- Seven of these beams cross the base of an enclosed wet bench for cleaning wafers. They carry its floor, tanks and robot.
- Heights z are from the ground, depths y from the bench's front.
- Front and rear rails of 304 tube lie at z 110–160. Their facing sides are at y 51.5 and y 1508.5.
- A 1 mm floor sheet lies on top, at z 160.
- Three of the seven stand on two levelling feet each, at y 330 and y 1230. The feet's threaded pads meet the underside at z 110, and their M16 stems rise to z 130. The other four lie on castor pads at both ends.
- The middle beam may carry half of a filled bench of 2000 kg: 9.8 kN, spread along its length.
- Clean room at 20 °C; leaked acid or rinse water may reach it.
- All seven must be interchangeable; 84 a year.

The beam has to fill the gap between two rails and carry 9.8 kN on feet 900 mm apart. I use 50 × 50 × 2 mm tube of 304, sawn to 1457 mm. It lies flush with the rails above and below, welds to them without mixing metals, and needs no paint that could flake.

The load is 6.7 N/mm. Midway between the feet, less the relief from the 278.5 mm overhangs, the moment is 6.7 × (900²/8 − 278.5²/2) = 420,000 N mm. With a section modulus of 5660 mm³, its round corners allowed for, that gives 74 MPa, about a third of the yield strength.

Two 18 mm holes in the underside let the M16 stems rise into the tube with 1 mm to spare all round. Every beam has them, though only three stand on feet, so any beam fits any place. A 4 mm hole lies 75 mm from one end. The tube is passivated after welding.

CAD program (FreeCAD, mm):

```python
"""Floor bearer. Here z runs along the beam to the rear, from its front end at depth 51.5, and +x points down to the feet."""

import FreeCAD as App
import Part
from FreeCAD import Vector

LEFT = Vector(-1, 0, 0)


def row(count, pitch, middle=0):
    return [middle + pitch * (k - (count - 1) / 2) for k in range(count)]


DEPTH = 1560
SKIN = 1.5
CASTOR_STEM = (16, 25)
FEET_Y = row(2, 900, DEPTH / 2)
TUBE = 50
TUBE_WALL = 2
VENT_D = 4
INSET = SKIN + TUBE


def block(x, y, length, r):
    """A block centred on the z axis; r rounds the edges along the axis."""
    box = Part.makeBox(x, y, length, Vector(-x / 2, -y / 2, 0))
    upright = [e for e in box.Edges if abs(e.CenterOfMass.z - length / 2) < 1e-6]
    return box.makeFillet(r, upright)


def holes(shape, places, way, d, depth):
    return shape.cut([Part.makeCylinder(d / 2, depth, place, way) for place in places])


def box_tube(length, wall=TUBE_WALL, size=(TUBE, TUBE)):
    """Along z, with a vent for welding."""
    tube = block(size[0], size[1], length, 2 * wall)
    tube = tube.cut(block(size[0] - 2 * wall, size[1] - 2 * wall, length, wall))
    return holes(tube, [Vector(size[0] / 2, 0, 1.5 * TUBE)], LEFT, VENT_D, wall)


bearer = box_tube(DEPTH - 2 * INSET)
feet = [Vector(TUBE / 2, 0, y - INSET) for y in FEET_Y]
result = holes(bearer, feet, LEFT, CASTOR_STEM[0] + 2, TUBE_WALL)
Part.show(result)
```
